This plate joins a tilting X-ray table's slewing ring to the lift behind it; 250 are needed a year, indoors. Measured from the tilt axis, the fixed ring in front is 310 to 392 mm in diameter, with twelve M12 holes on a 350 mm circle from 15° and 10 mm dowels on that circle at 0° and 180°; its toothed partner is 512 mm over the tips. The lift's 100 mm wide neck behind has M12 threads 28 mm either side of centre, at -125, -70, +58 and +95 mm, and dowels at -210 and +80 mm; cables in a 75.5 mm liner pass along the axis, a pinion shaft 300 mm below needs an 80 x 16 mm roller bearing, a cover 520 mm wide inside, narrowing above +120 mm to 260 mm, encloses everything from -365 to +285 mm and takes M5 screws through each side at -310 and +70 mm, and the joint carries 4,600 N m with 18.5 kN at the teeth.

The plate must hold ring and pinion at a fixed 300 mm, so both seats belong in one piece. I laser-cut it from 25 mm S355 and mill both faces down to 20 mm, because the slewing ring needs a seat flat within about 0.1 mm and rolled plate is not. The 20 mm give the ring screws full threads and leave a 4 mm shoulder behind a 16 mm deep bearing seat. That seat is bored on the mill. The pinion stands ahead of it, so I allow twice the 18.5 kN: 37,000 / (80 x 16) = 29 MPa.

Dowels take the sideways load from the teeth, so the screws carry only pull. The holes for the neck's dowels are reamed together with the neck, so the two patterns agree.

The plate fills the cover's 520 mm width and follows its taper. Two windows below the ring's seat take out weight. A 76 mm bore passes the liner, and M5 threads in the side edges hold the cover. Four 9 mm holes clamp the plate for boring.

The part in build123d (millimetres):

```python
"""Ring plate.

x points from the lift to the slewing ring, z up. The plate is laid out with the tilt axis at y = 0, z = 610;
the finished part has its origin at its middle, 45 below that axis.
"""

import math
from functools import cache, wraps
from typing import NamedTuple
from build123d import *

X, Y, Z = Vector(1, 0, 0), Vector(0, 1, 0), Vector(0, 0, 1)
ADD = Mode.ADD
CUT = Mode.SUBTRACT
SIDES = (-1, 1)
STEEL = "structural steel S355"
DARK = "#4a4f57 paint"
PITCH = {3: 0.5, 4: 0.7, 5: 0.8, 6: 1, 8: 1.25, 10: 1.5, 12: 1.75, 16: 2}  # ISO metric coarse
CLEARANCE = {3: 3.4, 4: 4.5, 5: 5.5, 6: 6.6, 8: 9, 10: 11, 12: 13.5, 16: 17.5}
CAP_HEAD = {3: 5.5, 4: 7, 5: 8.5, 6: 10, 8: 13, 10: 16, 12: 18, 16: 24}
CAP, BUTTON, SUNK = "ISO4762", "ISO7380", "ISO10642"
SPLINES = 8


def frame(at, z=Z, x=None):
    """A place whose z points along z."""
    z = Vector(z).normalized()
    return Location(Plane(Vector(at), Vector(x) if x is not None else (Y if abs(z.X) > 0.9 else X - z * z.X), z))


def turned_about(at, axis, angle=180):
    return Pos(at) * Location((0, 0, 0), tuple(axis), angle) * Pos(-Vector(at))


def moved(place, point):
    return (place * Pos(point)).position


def aimed(place, way):
    return moved(place, way) - place.position


def circle_of(count, diameter, first=0.0):
    turns = [math.radians(first + k * 360 / count) for k in range(count)]
    return [(diameter / 2 * math.cos(a), diameter / 2 * math.sin(a)) for a in turns]


def outline(corners):
    """A closed figure through (u, v) or (u, v, corner radius)."""
    ends = []
    for k, corner in enumerate(corners):
        a, b, c = (Vector(*p[:2]) for p in (corners[k - 1], corner, corners[(k + 1) % len(corners)]))
        radius = corner[2] if len(corner) > 2 else 0
        if not radius:
            ends.append((b,))
            continue
        u, v = (a - b).normalized(), (c - b).normalized()
        half = math.acos(u.dot(v)) / 2
        run = radius / math.tan(half)
        ends.append((b + u * run, b + (u + v).normalized() * (radius / math.sin(half) - radius), b + v * run))
    edges = []
    for before, here in zip(ends[-1:] + ends, ends):
        if (here[0] - before[-1]).length > 1e-5:
            edges.append(Edge.make_line(before[-1], here[0]))
        if len(here) == 3:
            edges.append(Edge.make_three_point_arc(*here))
    return Face(Wire(edges))


def oblong(u, v, radius=0):
    return [(u[0], v[0], radius), (u[1], v[0], radius), (u[1], v[1], radius), (u[0], v[1], radius)]


def slab(axis, span, corners, mode=ADD):
    """An outline extruded along x (drawn in y, z), y (in x, z) or z (in x, y)."""
    plane = {"x": Plane.YZ.offset(min(span)), "y": Plane.XZ.offset(-max(span)), "z": Plane.XY.offset(min(span))}[axis]
    extrude(plane * outline(corners), abs(span[1] - span[0]), dir=plane.z_dir, mode=mode)


def rods(points, way, diameter, length, mode=ADD):
    with Locations(*[frame(p, way) for p in points]):
        Cylinder(diameter / 2, length, align=(Align.CENTER, Align.CENTER, Align.MIN), mode=mode)


def rod(at, way, diameter, length, mode=ADD):
    rods([at], way, diameter, length, mode)


def holes(points, way, diameter, depth):
    rods(points, way, diameter, depth, CUT)


def hole(at, way, diameter, depth):
    rods([at], way, diameter, depth, CUT)


def revolved(profile, points=((0, 0, 0),), way=Z, mode=ADD):
    """A profile of (radius, height) turned about way, at each of the points."""
    body = Solid.revolve(Plane.XZ * outline(profile), 360, Axis.Z)
    add([frame(p, way) * body for p in points], mode=mode)


def ring(bore, outside, z, mode=ADD):
    revolved(oblong((bore / 2, outside / 2), z), mode=mode)


class Screws(NamedTuple):
    """A set of like screws: where their heads bear, and the way that they point."""
    kind: str
    d: int
    length: int
    way: Vector
    heads: list

    def at(self, *places):
        return self._replace(way=aimed(places[0], self.way), heads=[moved(place, p) for place in places for p in self.heads])


def clear(*sets):
    """Clearance holes, countersunk where the screw asks for it."""
    for s in sets:
        radius = CLEARANCE[s.d] / 2
        if s.kind == SUNK:
            rim = 1.12 * s.d + 0.05
            revolved([(0, 0), (rim, 0), (radius, rim - radius), (radius, s.length + 12), (0, s.length + 12)], s.heads, s.way, CUT)
        else:
            holes(s.heads, s.way, 2 * radius, s.length + 12)


def tap(*sets):
    """Tapped right through a plate or a wall."""
    for s in sets:
        holes(s.heads, s.way, s.d, s.length + 12)


def tap_blind(*sets):
    for s in sets:
        pitch = PITCH[s.d]
        core, deep = round(s.d - pitch + 0.01, 1) / 2, s.length + math.ceil(2 * pitch)
        floor = deep + math.ceil(2 * pitch)
        revolved([(0, 0), (s.d / 2, 0), (s.d / 2, deep), (core, deep), (core, floor), (0, floor + 0.6 * core)], s.heads, s.way, CUT)


def threads(s, start, end, home=Vector()):
    """The tapped holes that a bought part has for these screws, from start to end under their heads."""
    return [{"male": False, "d": s.d, "pitch": PITCH[s.d], "from": tuple(Vector(p) + s.way * start - home), "to": tuple(Vector(p) + s.way * end - home)} for p in s.heads]


PIECES = {}


def piece(name, entry, laid_out):
    """Gives a function its name in the parts list. A piece that is laid out on the stations gets its origin at its middle."""
    def register(build):
        @cache
        @wraps(build)
        def make():
            part = build()
            make.home = Vector(*(round(v) for v in part.bounding_box().center())) if laid_out else Vector()
            with BuildPart() as centred:
                add(Pos(-make.home) * part, clean=False)
            PIECES[name] = {key: value(make.home) if callable(value) else value for key, value in entry.items()}
            return centred.part
        make.title = name
        return make
    return register


def made(name, material, finish, laid_out=True, **words):
    return piece(name, {"folder": name.lower().replace(" ", "_"), "material": material, "finish": finish, **words}, laid_out)


def bought(name, sold_as, finish, grams, laid_out=True, material="steel", **words):
    return piece(name, {"bought": sold_as, "material": material, "finish": finish, "grams": grams, **words}, laid_out)


DOWEL_SEAT = 9.98
DOWEL_SLIP = 10.02
DOWEL_SLOT = 12  # the second dowel of a pair lies in a radial slot: its flanks carry the torque, its length takes up the pitch's error


class Gear(NamedTuple):
    """Involute teeth of 20 degrees on z = 0 to width, one of them on +x."""
    module: float
    teeth: int
    width: float
    bore: float = 0
    keys: int = 1
    recess: float = 0  # the end washer lies this deep in its face
    shift: float = 0  # of the profile, in modules

    @property
    def radius(self):
        return self.module * self.teeth / 2

    @property
    def reach(self):
        """Its share of the distance between the axes."""
        return self.radius + self.shift * self.module

    @property
    def backlash(self):
        return 0.05 * self.module

    def cut(self, z=0):
        pressure = math.radians(20)
        base, root, tip = self.radius * math.cos(pressure), self.reach - 1.25 * self.module, self.reach + self.module
        thickness = (math.pi / 2 + 2 * self.shift * math.tan(pressure)) * self.module - self.backlash / 2
        involute = lambda a: math.tan(a) - a
        half = lambda r: thickness / 2 / self.radius + involute(pressure) - involute(math.acos(min(base / r, 1)))
        low = max(base, root + 0.3 * self.module)
        at = lambda k, r, side, out=0: Vector(r, 0, z).rotate(Axis.Z, math.degrees(2 * math.pi * k / self.teeth + side * (half(max(r, low)) + out * self.module / r)))
        fillet_ = lambda k, side: Edge.make_three_point_arc(at(k, root, side, 0.36), at(k, root + 0.3 * (low - root), side, 0.09), at(k, low, side))
        marks = (low, self.reach, tip) if self.module > 3 and base > root else (low, tip)  # the flanks of a coarse pinion take two arcs
        flank = lambda k, side: [Edge.make_three_point_arc(*(at(k, r, side) for r in (a, (a + b) / 2, b))) for a, b in zip(marks, marks[1:])]
        edges = []
        for k in range(self.teeth):
            edges += [fillet_(k, -1), *flank(k, -1), Edge.make_line(at(k, tip, -1), at(k, tip, 1)), *flank(k, 1),
                      fillet_(k, 1), Edge.make_line(at(k, root, 1, 0.36), at(k + 1, root, -1, 0.36))]
        extrude(Face(Wire(edges)), self.width, dir=Z)


WASHER_H = 6


class Slewing(NamedTuple):
    """A sealed slewing ring with a toothed outer ring. Along z its rings are staggered by step, the outer one lying further out if step is positive."""
    name: str
    gear: Gear
    bore: float
    race: float
    width: float
    step: float
    d: int
    circles: tuple  # count, diameter and first angle of the inner and the outer bolts
    grams: tuple  # of the inner and the outer ring
    dowels: tuple  # the angles of the inner and the outer ring's dowels, on their bolt circles; the ring's maker cuts their seats to order
    sink: float  # the depth of the counterbores in the ring that is bolted down
    extra: str = ""

    def pins(self, outer, z, place=Pos()):
        return [moved(place, (*circle_of(1, self.circles[outer][1], angle)[0], z)) for angle in self.dowels[outer]]

    def bolts(self, outer, z, length):
        return Screws(CAP, self.d, length, -Z, [(u, v, z) for u, v in circle_of(*self.circles[outer])])

    @cache
    def pieces(self):
        sold_as = f"slewing ring, four-point contact, bore {self.bore}, {self.gear.teeth} teeth of module {self.gear.module}{self.extra}"

        def one(outer):
            free = outer == (self.step > 0)  # the ring that stands proud is tapped, the other is bolted down
            z = (abs(self.step) * free, abs(self.step) * free + self.width)
            bolts = self.bolts(outer, z[1], 0)

            @bought(f"{self.name} ring {'outer' if outer else 'inner'}", sold_as, "blackened steel", self.grams[outer], False,
                    threads=threads(bolts, 0, self.width) if free else [])
            def make_ring():
                groove = (self.width + abs(self.step)) / 2
                with BuildPart() as p:
                    if outer:
                        self.gear.cut(z[0] if free else z[1] - self.gear.width)
                        rod((0, 0, z[0]), Z, 2 * self.gear.radius - 4 * self.gear.module, self.width)
                        hole((0, 0, z[0]), Z, self.race + 0.1, self.width)
                        ring(self.race, self.race + 8.1, (groove - 4.05, groove + 4.05), CUT)
                    else:
                        ring(self.bore, self.race, z)
                        ring(self.race, self.race + 8, (groove - 4, groove + 4))  # the row of balls
                    holes(bolts.heads, -Z, self.d if free else CLEARANCE[self.d], self.width)
                    pins = self.pins(outer, z[1])
                    if len(pins) == 2:
                        with BuildSketch(Plane(pins.pop())) as slot:
                            SlotOverall(DOWEL_SLOT, DOWEL_SLIP, rotation=self.dowels[outer][1])
                        extrude(slot.sketch, -self.width, mode=CUT)
                    holes(pins, -Z, DOWEL_SLIP, self.width)
                    if not free:
                        holes(bolts.heads, -Z, CAP_HEAD[self.d] + 1, self.sink)
                return p.part
            return make_ring
        return one(False), one(True)


TILT_PINION = Gear(8, 12, 43, 42, keys=SPLINES, recess=WASHER_H, shift=0.5)
TILT_RING = Slewing("Tilt", Gear(8, 62, 43), 310, 392, 48, 3, 12, ((12, 350, 15), (12, 440, 15)), (14400, 21600), ((0, 180), (0, 180)), 13,
                    ", 43 wide, of tempered 42CrMo4, flanks and roots induction-hardened to 52 HRC")
SKIN = 1.5
TILT_Z = 610
PLATE_X = (-980, -960)
TILT_PINION_Z = TILT_Z - TILT_RING.gear.reach - TILT_PINION.reach
TILT_AT = frame((PLATE_X[1], 0, TILT_Z), X, Y)
PLATE_LINE = [(260, 245), (260, 730), (130, 895), (-130, 895), (-260, 730), (-260, 245)]
PLATE_TOP = 885
CABLE_WAY = 76
NECK_SCREWS = Screws(CAP, 12, 35, -X, [(PLATE_X[1], s * 28, TILT_Z + z) for s in SIDES for z in (-125, -70, 58, 95)])
NECK_DOWELS = [(PLATE_X[1] - 40, 0, z) for z in (400, 690)]  # they carry the tilt torque
RING_SCREWS = TILT_RING.bolts(False, 35, 50).at(TILT_AT)
BAND_SCREWS = Screws(BUTTON, 5, 12, -Y, [(sum(PLATE_X) / 2, PLATE_LINE[0][0] + SKIN, z) for z in (300, 680)])
LIFT_TURN = turned_about((sum(PLATE_X) / 2, 0, 0), Z)
PINION_BEARING = ("NU1010", "cylindrical roller bearing, static 56 kN", 50, 80, 16)
PINION_SEAT = PINION_BEARING[3] - 0.03  # N7


@made("Ring plate", STEEL, DARK)
def make_ring_plate():
    with BuildPart() as p:
        slab("x", PLATE_X, [(y, min(z, PLATE_TOP), 6) for y, z in PLATE_LINE])
        for s in SIDES:
            slab("x", PLATE_X, [(s * 75, 290, 20), (s * 225, 290, 20), (s * 225, 470, 20), (s * 75, 385, 20)], CUT)
        hole((PLATE_X[0], 0, TILT_Z), X, CABLE_WAY, 20)
        hole((PLATE_X[0], 0, TILT_PINION_Z), X, 72, 20)
        hole((PLATE_X[1], 0, TILT_PINION_Z), -X, PINION_SEAT, PINION_BEARING[4])
        holes([(PLATE_X[0], s * y, z) for s in SIDES for y, z in ((200, 272), (110, 870))], X, 9, 20)  # hold it on the mill
        holes(NECK_DOWELS, X, DOWEL_SLIP, 40)
        holes(TILT_RING.pins(False, 0, TILT_AT), -X, DOWEL_SEAT, 20)
        clear(NECK_SCREWS)
        tap(RING_SCREWS)
        tap_blind(BAND_SCREWS, BAND_SCREWS.at(LIFT_TURN))
    return p.part


result = make_ring_plate()
```
